- Finger lever that tilts a small stop body until its lugs leave their windows in the roof above, to change a seat's height. Sizes are from the lever's pivot, a 3 mm pin in the stop body.
- The body itself tilts about an axis 35 mm behind the pivot. To free it, the lever must push it about 5 mm away from a flat roof, which lies 5 mm above the pivot.
- Contact with the roof is by a bearing, 7 mm outside and 3 mm wide, on a 3 × 8 mm pin.
- Pocket in the body: 9.2 mm wide, reaching 16.3 mm ahead, with a floor 2.25 mm below the pivot. It opens downward from 4 mm behind the pivot to a fixed finger post.
- Post: its rear face is 6.1 mm ahead, and it ends 24 mm below the pivot. Thumb and finger pinch lever and post together.
- The bearing sees up to 14 N; the pinch should stay under 10 N.
- Used a few times a day, often with gloves; 2,000 a year.

The pinch sets the proportions. The bearing can sit at most about 12 mm ahead of the pivot before it meets the pocket's end, so I put it there. A blade 24 mm long then halves the force: 14 N at the roof takes about 7 N at its tip.

The blade slants 15° away from the post at rest. It closes on the post after 27°, which raises the bearing's centre by 5.4 mm, enough to free the body.

It is one moulding in PA6-GF30, stiff enough and content to turn dry on a steel pin. It is 8.8 mm wide in the 9.2 mm pocket. The blade tapers from 5 to 3 mm; even a 30 N squeeze gives only 20 MPa at its root. The arm ends in a fork with a 3.4 mm slot for the bearing, which one slide forms. The pivot hole is 3.2 mm, to turn freely; that of the bearing's pin is 3.1 mm.

The part in CadQuery (millimetres):

```python
"""Lever. From its pivot; a blade for the finger, and a forked arm for the roller."""

import math
import cadquery as cq

DRAFT = 0.6
PLAY = 0.2
RUNNING, SNUG, LEAD = 0.2, 0.1, 0.4  # on the diameter of holes in which a pin turns, and in which it only lies; the lead-in at their mouths
ROLLER_BORE = 3
ROLLER_D = 7
ROLLER_W = 3
STOP_TOP = 4
LEVER_AT, LEVER_PIN_D, LEVER_ROLLER_Y, LEVER_X, LEVER_HUB, LEVER_ARM = (35, -1), 3, 47, 4.4, 3.3, 2.8
BLADE_L = 24
BLADE_T = 3
BLADE_ROOT = 5
BLADE_SLANT = 15


def sin(angle):
    return math.sin(math.radians(angle))


def cos(angle):
    return math.cos(math.radians(angle))


def tan(angle):
    return math.tan(math.radians(angle))


def polar(radius, angle, centre=(0, 0)):
    return (centre[0] + radius * cos(angle), centre[1] + radius * sin(angle))


def bearing_of(start, end):
    return math.degrees(math.atan2(end[1] - start[1], end[0] - start[0]))


LEVER_ROLLER = (LEVER_ROLLER_Y, STOP_TOP - ROLLER_D / 2 - PLAY)


def lever_fork():
    """The slot in which the lever's roller turns"""
    root, reach = LEVER_ROLLER[0] - LEVER_AT[0] - ROLLER_D / 2 - 0.4, 2 * ROLLER_D
    half = ROLLER_W / 2 + PLAY
    wide = half + reach * tan(DRAFT)
    return (
        cq.Workplane("XY", origin=(0, 0, -reach))
        .polyline([(-half, root), (half, root), (wide, root + reach), (-wide, root + reach)])
        .close()
        .extrude(2 * reach)
    )


roller, tip = (LEVER_ROLLER[0] - LEVER_AT[0], LEVER_ROLLER[1] - LEVER_AT[1]), polar(BLADE_L, -90 - BLADE_SLANT)


def blade_outline(x):
    """The blade's side view at x, drawn in by the draft"""
    inset = x * tan(DRAFT)
    root, end = BLADE_ROOT / 2 - inset, BLADE_T / 2 - inset
    return (
        cq.Workplane("YZ", origin=(x, 0, 0))
        .moveTo(*polar(root, -BLADE_SLANT))
        .lineTo(*polar(root, 180 - BLADE_SLANT))
        .lineTo(*polar(end, 180 - BLADE_SLANT, tip))
        .threePointArc(polar(end, -90 - BLADE_SLANT, tip), polar(end, -BLADE_SLANT, tip))
        .close()
        .val()
    )


hub = cq.Workplane("YZ").circle(LEVER_HUB).extrude(LEVER_X, taper=DRAFT)
blade = cq.Workplane(obj=cq.Solid.makeLoft([blade_outline(0), blade_outline(LEVER_X)], True))
arm = (
    cq.Workplane("YZ")
    .pushPoints([(roller[0] / 2, roller[1] / 2)])
    .slot2D(math.hypot(*roller) + 2 * LEVER_ARM, 2 * LEVER_ARM, bearing_of((0, 0), roller))
    .extrude(LEVER_X, taper=DRAFT)
)

pin_d, bore_d = LEVER_PIN_D + RUNNING, ROLLER_BORE + SNUG
lever = (
    hub.union(blade)
    .union(arm)
    .mirror("YZ", union=True)
    .cut(lever_fork())
    .copyWorkplane(cq.Workplane("YZ", origin=(LEVER_X, 0, 0)))
    .pushPoints([(0, 0)])
    .cskHole(pin_d, pin_d + 2 * LEAD, 90)
    .pushPoints([roller])
    .cskHole(bore_d, bore_d + 2 * LEAD, 90)
)

result = lever
```
